Plug socket of an outdoor, single-phase home car charger. Millimetres; (x, y) from the well's axis, y up; d is depth behind the rim.

- Plug: IEC 62196-2 Type 2; well 51.8, flat 18.9 above axis, 35.5 deep.
- Contacts from behind, sealed by 1.5 O-rings: 8.5 sleeves at (0, 0), d 9.7–44, and (±16, 0), d 11.2–45.5; 5.0 sleeves at (±8, 11.2), d 19.2–45.5.
- Retainer: d 47.5, screws (±20, ±13).
- Front shell: inner face d 7.8, hole 58.2, M4 screws (±30.5, ±30.5), gasket 60.8–70.8 × 2; room behind 97 across.
- Lock: sealed 4 mm bolt from above, d 23.5; carrier d 26.5, screws (±22, 38). Keep bolt (−2, 38, d 20.7), switch (−7.5, 43, d 20.7) and pinion (10.6, 38.3, d 19.3) from moving forward.
- Drain hose: 4 bore, downward, d 23.5.
- 300 N push or pull; 250 N down, 80 before rim; 230 V, 32 A.
- −25 to +45 °C; 20,000 yearly.

One piece has to guide the plug, insulate live contacts, carry the cable's load and hold the lock. Injection moulding in PBT-GF30 V0 forms all of this at once; the glass gives stiffness and the V0 grade suits mains parts.

- **Well:** walls of about 2.8 mm and 0.6° of draft, with the standard's sizes reached 14 mm down. A 30° lead-in guides the plug. The tubes for lines 2 and 3 are blind.
- **Flange:** 96 mm across, 3 mm thick. The handle load gives 250 N × 88 mm = 22 N m; over screw rows 61 mm apart that is 360 N, or 180 N a screw. Bosses 1.6 mm high meet the shell and stop the 2 mm gasket at 20% squeeze.
- **Contact seals:** the bores squeeze the 1.5 mm cord to 1.2 mm. Their 15° lead-ins start wider than the free rings.
- **Lock:** a pad thickens the wall to 4.2 mm round the bolt, for its O-ring and the cable's pull. Ribs and a post keep the mechanism in place.

The model, in build123d:

```python
"""Socket body.

x right, y up, z forward out of the well; the rim lies at z = 32.5, so a depth d behind it is z = 32.5 - d.
"""

from math import radians, tan
from build123d import *

WALL, DRAFT, PLAY = 2.8, 1, 0.2
COVE_R, ROOT_R = WALL / 2, WALL / 4  # inside corners between walls, and at the roots of bosses and ribs
FACE_Z = 30
FASCIA_T = 2.5
RECESS_Z = FACE_Z - FASCIA_T
ROOF_Z = RECESS_Z - WALL
M4_HOLE = 4.5
M4_BOSS = 9.5
TAP_HOLE, TAP_CLEAR, TAP_BOSS, TAP_DEPTH = 2.4, 3.2, 6.4, 8.8  # for 2.9 tapping screws
FLOOR_Z = FACE_Z + 2.5
SOCKET_SCREWS = [(x, y) for x in (-30.5, 30.5) for y in (-30.5, 30.5)]
WELL_R, WELL_FLAT, WELL_DEPTH, TUBE_DROP = 25.9, 18.9, 35.5, 8
POWER_TUBE, PILOT_TUBE, FINE_DRAFT = 13.8, 9.3, 0.6
PE_AT, L1_AT, N_AT, PP_AT, CP_AT = (0, 0), (16, 0), (-16, 0), (8, 11.2), (-8, 11.2)  # from the front, L1 and PP lie on the right
EARTH_AT, POWER_AT, PILOT_AT, SPARE_AT = [PE_AT], [L1_AT, N_AT], [PP_AT, CP_AT], [(-8, -13.9), (8, -13.9)]
WELL_Z, TIP_Z = FLOOR_Z - WELL_DEPTH, FLOOR_Z - TUBE_DROP
NOSE_WALL = 2.9
LEAD_IN = 1.6
GASKET_GAP = 1.6
FLANGE_R, FLANGE_T = 48, 3
FLANGE_Z = ROOF_Z - GASKET_GAP - FLANGE_T
SOCKET_BACK_Z = -15
RETAINER_SCREWS = [(x, y) for x in (-20, 20) for y in (-13, 13)]
DRAIN_Z, DRAIN_BORE, SPIGOT_L, CHAMBER_WEEP = 9, 3, 10, 1.4
HOSE_BORE = 4
SHOULDER_T = 2
END_PLAY = 0.3
EARTH_LEAD = 1.5
CORD, SQUEEZED, RING_GROOVE = 1.5, 1.2, 1.9  # the O-rings: free, fitted, and the width of their grooves
RING_LEAD, RING_LEAD_ANGLE, RING_LEAD_R = 1.8, 15, 0.3  # the lead-in of their bores, ISO 3601-2
SHOULDER_Z = SOCKET_BACK_Z + SHOULDER_T
POWER = dict(pin=6, sleeve=8.5, bore=5.7, relief=6.3, land=4, depth=23, slit=0.8, finger=20, shoulder=10.5, barrel=5.8, tail=11, wire=3.6, length=34.3, mm2=6, amps=32)
PILOT = dict(pin=3, sleeve=5, bore=2.8, relief=0, land=0, depth=24, slit=0.5, finger=23, shoulder=7, barrel=3, tail=8, wire=1.2, length=26.3, mm2=0.5, amps=2)
CONTACTS = [(POWER, EARTH_AT, POWER_TUBE, SHOULDER_Z + EARTH_LEAD), (POWER, POWER_AT, POWER_TUBE, SHOULDER_Z), (PILOT, PILOT_AT, PILOT_TUBE, SHOULDER_Z)]
BOLT_Z = 9
BOLT_D = 4
BOLT_T = 5.6
BOLT_Y = (33.3, 51.3)
LOCK_PAD_Y, LOCK_SEAT = 23.2, (BOLT_D + 2 * SQUEEZED, RING_GROOVE)  # the O-ring's counterbore
MODULE = 0.8
TEETH = 17
PINION_T = 5
PITCH_R, RACK_X = MODULE * TEETH / 2, 3.8
PINION_AT, PINION_Z = (RACK_X + PITCH_R, 38.3), 8.2
CARRIER_Z = BOLT_Z - BOLT_T / 2 - PLAY
CARRIER_SCREWS = [(-22, 38), (22, 38)]
SWITCH_AT = (-8.7, 46.3)
SWITCH_H = 5.8
BASE = (Align.CENTER, Align.CENTER, Align.MIN)
CUT = Mode.SUBTRACT


def dee(radius, flat):
    """A circle with a flat at the top."""
    with BuildSketch() as plan:
        Circle(radius)
        split(bisect_by=Plane.XZ.offset(-flat))
    return plan.face()


def oblong(x0, y0, x1, y1, corner=0):
    with BuildSketch() as plan:
        with Locations(((x0 + x1) / 2, (y0 + y1) / 2)):
            Rectangle(x1 - x0, y1 - y0)
        if corner:
            fillet(plan.vertices(), corner)
    return plan.face()


def drafted(face, z0, z1, draft=DRAFT):
    """The face at z0, drawn to z1 and narrowing on the way (widening with a negative draft)."""
    face = face if face.normal_at().Z > 0 else -face
    solid = Solid.extrude(face, (0, 0, abs(z1 - z0)))
    if draft:
        sides = [f for f in solid.faces() if abs(f.normal_at().Z) < 0.5]
        solid = solid.draft(sides, Plane.XY, draft)
    return Pos(0, 0, z0) * (solid if z1 > z0 else solid.mirror(Plane.XY))


def post(d, z0, z1, draft=DRAFT, mode=Mode.ADD):
    """A boss or a cored hole at each current place: d across at z0, narrowing toward z1."""
    with Locations(Location((0, 0, z0), (0 if z1 > z0 else 180, 0, 0))):
        if draft:
            Cone(d / 2, d / 2 - abs(z1 - z0) * tan(radians(draft)), abs(z1 - z0), align=BASE, mode=mode)
        else:
            Cylinder(d / 2, abs(z1 - z0), align=BASE, mode=mode)


def edges_at(part, z):
    return part.edges().filter_by(Plane.XY).filter_by_position(Axis.Z, z - 0.01, z + 0.01)


def roots(part, z):
    """The edges round all that stands on, or opens in, the faces at z."""
    faces = part.faces().filter_by(Plane.XY).filter_by_position(Axis.Z, z - 0.01, z + 0.01)
    return [edge for face in faces for wire in face.inner_wires() for edge in wire.edges()]


def ring_bore(d, seat):
    """The bore for a contact's O-ring, with a rounded lead-in that is wider than the free ring."""
    mouth = d / 2 + RING_LEAD * tan(radians(RING_LEAD_ANGLE))
    lead_in, rim = [(d / 2, SOCKET_BACK_Z + RING_LEAD), (mouth, SOCKET_BACK_Z)], mouth + RING_LEAD_R
    with BuildPart() as bore:
        with BuildSketch(Plane.XZ) as section:
            Polygon((0, seat), (d / 2, seat), *lead_in, (rim, SOCKET_BACK_Z), (rim, SOCKET_BACK_Z - 1), (0, SOCKET_BACK_Z - 1), align=None)
            fillet([section.vertices().sort_by_distance(corner)[0] for corner in lead_in], RING_LEAD_R)
        revolve(axis=Axis.Z)
    return bore.part


front, back, mid = FLANGE_Z + FLANGE_T, WELL_Z - FLANGE_T, 0.15
nose = dee(WELL_R + NOSE_WALL, WELL_FLAT + NOSE_WALL)
with BuildPart() as body:
    post(2 * FLANGE_R, front, FLANGE_Z)
    add([drafted(nose, front, FLOOR_Z), drafted(nose, FLANGE_Z, back)])
    fillet(edges_at(body, back), COVE_R + WALL)
    fillet(roots(body, front) + roots(body, FLANGE_Z), COVE_R)
    add(drafted(oblong(-5.5, WELL_FLAT + 1, 5.5, LOCK_PAD_Y), FLANGE_Z, BOLT_Z - 5.5))
    add(drafted(dee(WELL_R + mid, WELL_FLAT + mid), FLOOR_Z, WELL_Z, FINE_DRAFT), mode=CUT)
    fillet(edges_at(body, WELL_Z), COVE_R)  # the plug stops 2 short of this floor
    add(drafted(dee(WELL_R + LEAD_IN, WELL_FLAT + LEAD_IN), FLOOR_Z, FLOOR_Z - 2 * LEAD_IN, 30), mode=CUT)
    with Locations(*SOCKET_SCREWS):  # these stop the squeeze of the gasket
        post(M4_BOSS - 0.5, front, ROOF_Z)
        post(M4_HOLE, FLANGE_Z, ROOF_Z, 0, CUT)
    for c, places, tube, shoulder in CONTACTS:
        lip, seat, gland = shoulder + c["length"] + END_PLAY, shoulder + CORD + 0.6, c["sleeve"] + 2 * SQUEEZED
        with Locations(*places):
            post(tube + mid, WELL_Z, TIP_Z, FINE_DRAFT)
            post(gland + 2.8, back, SOCKET_BACK_Z, FINE_DRAFT)
            add(ring_bore(gland, seat), mode=CUT)
            post(c["sleeve"] + 0.8, lip, seat, -FINE_DRAFT, CUT)
            post(c["pin"] + 0.7, TIP_Z, lip, FINE_DRAFT, CUT)
            post(c["pin"] + 1.8, TIP_Z, TIP_Z - 0.7, 45, CUT)
            with Locations((0, (CHAMBER_WEEP - c["sleeve"] - 0.6) / 2)):  # a notch in the lip drains the chamber
                post(CHAMBER_WEEP, TIP_Z, lip, 0, CUT)
    with Locations(*SPARE_AT):  # lines 2 and 3 are blind on a single-phase unit
        post(POWER_TUBE + mid, WELL_Z, TIP_Z, FINE_DRAFT)
        post(POWER["pin"] + 1.2, TIP_Z, WELL_Z, FINE_DRAFT, CUT)
    fillet(roots(body, WELL_Z) + roots(body, back), ROOT_R)
    with Locations(*RETAINER_SCREWS):
        post(TAP_BOSS, WELL_Z - 1, SOCKET_BACK_Z, FINE_DRAFT)
        post(TAP_HOLE, SOCKET_BACK_Z, SOCKET_BACK_Z + TAP_DEPTH, 0, CUT)
    with Locations(Location((0, -WELL_R, DRAIN_Z), (90, 0, 0))):  # the well drains straight down, through the front shell alone
        post(HOSE_BORE + 1, 1, NOSE_WALL + SPIGOT_L, FINE_DRAFT)
        post(DRAIN_BORE, -1, NOSE_WALL + SPIGOT_L, 0, CUT)
    with Locations(*CARRIER_SCREWS):
        post(TAP_BOSS, CARRIER_Z, FLANGE_Z, -FINE_DRAFT)
        fillet(body.edges(Select.LAST).group_by(Axis.Z)[-1], 0.5)
        post(TAP_HOLE, CARRIER_Z, CARRIER_Z + TAP_DEPTH, 0, CUT)
        post(TAP_CLEAR, front, CARRIER_Z + TAP_DEPTH + 1.5, DRAFT, CUT)
    add(drafted(oblong(-3.6, BOLT_Y[0] - 5, -1.4, BOLT_Y[1] - 4), FLANGE_Z, BOLT_Z + BOLT_T / 2 + PLAY))  # keeps the bolt in its guide
    add(drafted(oblong(-8.6, SWITCH_AT[1] - 6, -6.4, BOLT_Y[1] - 5), FLANGE_Z, CARRIER_Z + SWITCH_H + END_PLAY))  # keeps the switch on its pegs
    with Locations(PINION_AT):  # keeps the pinion on its shaft
        post(4, FLANGE_Z, PINION_Z + PINION_T + 0.7)
    with Locations(Location((0, 0, BOLT_Z), (-90, 0, 0))):
        post(BOLT_D + PLAY, LOCK_PAD_Y, WELL_FLAT - 1, 0, CUT)
        post(LOCK_SEAT[0], LOCK_PAD_Y, LOCK_PAD_Y - LOCK_SEAT[1], 0, CUT)

result = body.part
```
